Wanted: the body of a small hand valve on the lid of a vacuum vessel. Through it the vessel is pumped out before shipping, and then shut. 300 a year.

Heights are from the lid's top, on the stem's axis.
- Lid: 10 mm aluminium, tapped M16 x 1 right through. An O-ring lies in a counterbore in its top, 21.4 mm across. The valve is screwed down with a spanner.
- Stem, when shut: a cone from 2 mm across at height 12 to 5 mm at height 15; an M8 x 1 thread from 28 to 41; a 6 mm shank above. It rises 3 mm to open, until its thread meets the packing.
- Packing: 12 mm across, 5 mm long, its underside at 44. A nut threaded M18 x 1 presses it down through a loose ring; the nut's lower edge is at 42.
- Outlet: a side nipple at height 21 with a 9.9 mm spigot, 6 mm long. Its 20 mm collar seats 12.5 mm from the axis and is brazed on.

Vacuum inside, hand forces only.

Nearly everything here is a thread or a bore on one axis, so the body is turned from bar. Brass C360 cuts cleanly and takes the silver braze. Square bar of 25 mm gives the spanner its flats and the nipple a flat seat without extra milling.

Seat and stem thread are cut in one chucking, so the cone meets its seat squarely. The seat is the edge of a 4 mm bore at height 14. Above it a 7 mm bore leads gas to the 4 mm outlet. The M8 thread runs from 26 to 44, which holds the stem's whole thread both shut and open; 3 mm of lift is three turns.

A 24 mm round foot covers the O-ring's counterbore. The packing's chamber is 12 mm across and 7 mm deep, so 2 mm of it guides the ring above. Outside it, the core of the M18 thread still leaves a wall of 2.4 mm.

Tumbling breaks the edges.

The model, in build123d:

```python
"""Valve body."""

from build123d import *

FINE = 1  # pitch of the fine threads
UNDERCUT = 1.6  # their reliefs, on the diameter
LID_T = 10
BODY_W, BODY_CORNERS, BODY_FOOT, BODY_SQUARE, BODY_COLLAR, BODY_H = 25, 32, 6, 34, 39, 51
FOOT_THREAD = 16
BONNET_THREAD = 18
STEM_THREAD = 8
SEAT_D = 4
SEAT_Z = 14
OUTLET_Z = 21
PACKING_D = 12
PACKING_Z = 44
NIPPLE_D = 10
NIPPLE_IN = 6
UP = (Align.CENTER, Align.CENTER, Align.MIN)


def boss(d, low, high, mode=Mode.ADD):
    with Locations((0, 0, low)):
        Cylinder(d / 2, high - low, align=UP, mode=mode)


def bore(d, low, high):
    boss(d, low, high, Mode.SUBTRACT)


def rim(body, d, z):
    return [e for e in body.edges().filter_by(GeomType.CIRCLE)
            if abs(e.radius - d / 2) < 0.01 and (e.arc_center - Vector(0, 0, z)).length < 0.01]


def ease(body, size, *rims):
    """Chamfers the rims (diameter, z)."""
    chamfer([e for d, z in rims for e in rim(body, d, z)], size)


with BuildPart() as body:
    boss(BODY_CORNERS, BODY_FOOT, BODY_SQUARE)
    ease(body, 3, (BODY_CORNERS, BODY_FOOT), (BODY_CORNERS, BODY_SQUARE))
    Box(BODY_W, BODY_W, BODY_H, align=UP, mode=Mode.INTERSECT)
    boss(BODY_W - 1, 0, BODY_COLLAR)
    boss(FOOT_THREAD, -LID_T, 0)
    boss(BONNET_THREAD - UNDERCUT, 0, BODY_H)
    boss(BONNET_THREAD, BODY_COLLAR + 2, BODY_H)
    ease(body, 0.7, (FOOT_THREAD, -LID_T), (BONNET_THREAD, BODY_H))
    Hole(SEAT_D / 2)
    bore(STEM_THREAD - FINE, SEAT_Z, BODY_H)
    bore(STEM_THREAD, OUTLET_Z + 5, BODY_H)
    bore(PACKING_D, PACKING_Z, BODY_H)
    with Locations(Location((0, 0, OUTLET_Z), (0, 90, 0))):
        bore(SEAT_D, 0, BODY_W)
        bore(NIPPLE_D, BODY_W / 2 - NIPPLE_IN, BODY_W)

result = body.part
```
